In front of a mulcher's hood a bent tube frame leans tall stems forward before they are cut. This part is a crossbar of that frame.

- It joins two upright round tubes of 25 mm outside diameter, whose axes are 1,044 mm apart.
- The frame is bent in one piece beforehand, so the bar has to go in between uprights that are already joined at the top.
- Stems push back with up to 520 N spread along the bar. That is its third of the machine's continuous push.
- Outdoors, with scratches and knocks.
- 600 a year.

Spread over the 1,019 mm between the uprights, 520 N bends the bar with 66 N m. A 22 x 2 mm tube has a section modulus of 577 mm3, so it sees 115 MPa in S235. One trunk at the middle with the same force would double that to about 230 MPa, right at yield. The bar would then start to bend, which I accept for a part that is cheap to replace.

At 22 mm it is thinner than the uprights, so its ends can sit on their round sides. Each end is notched to a 25.25 mm circle.

The tube is sawn to 1,024 mm, so the notch is shallow: it wraps only the middle 15 mm of the upright. Deeper horns would have to be sprung much further apart to get the bar in. The price is a gap of up to 4 mm at the flanks, which the weld must fill.

CAD program (CadQuery, mm):

```python
"""Push bar."""

import cadquery as cq

HEAD_W = 1000
PLATE_T = 6
HEAD_X = HEAD_W / 2 + PLATE_T
RAIL_D = 25
RAIL_WALL = 2
PUSH_BAR_D = 22
SOCKET = (32, 3)
PUSH_X = HEAD_X + SOCKET[0] / 2


def coped_tube(d, wall, span, mate, length):
    """Along x, notched at both ends for upright tubes that stand span apart."""
    tube = (
        cq.Workplane("YZ")
        .circle(d / 2)
        .circle(d / 2 - wall)
        .extrude(length / 2, both=True)
    )
    uprights = (
        cq.Workplane("XY")
        .pushPoints([(-span / 2, 0), (span / 2, 0)])
        .circle(mate / 2)
        .extrude(d, both=True)
    )
    return tube.cut(uprights)


PUSH_COPE = (PUSH_BAR_D, RAIL_WALL, 2 * PUSH_X, RAIL_D + 0.25, 2 * PUSH_X - 20)

result = coped_tube(*PUSH_COPE)
```
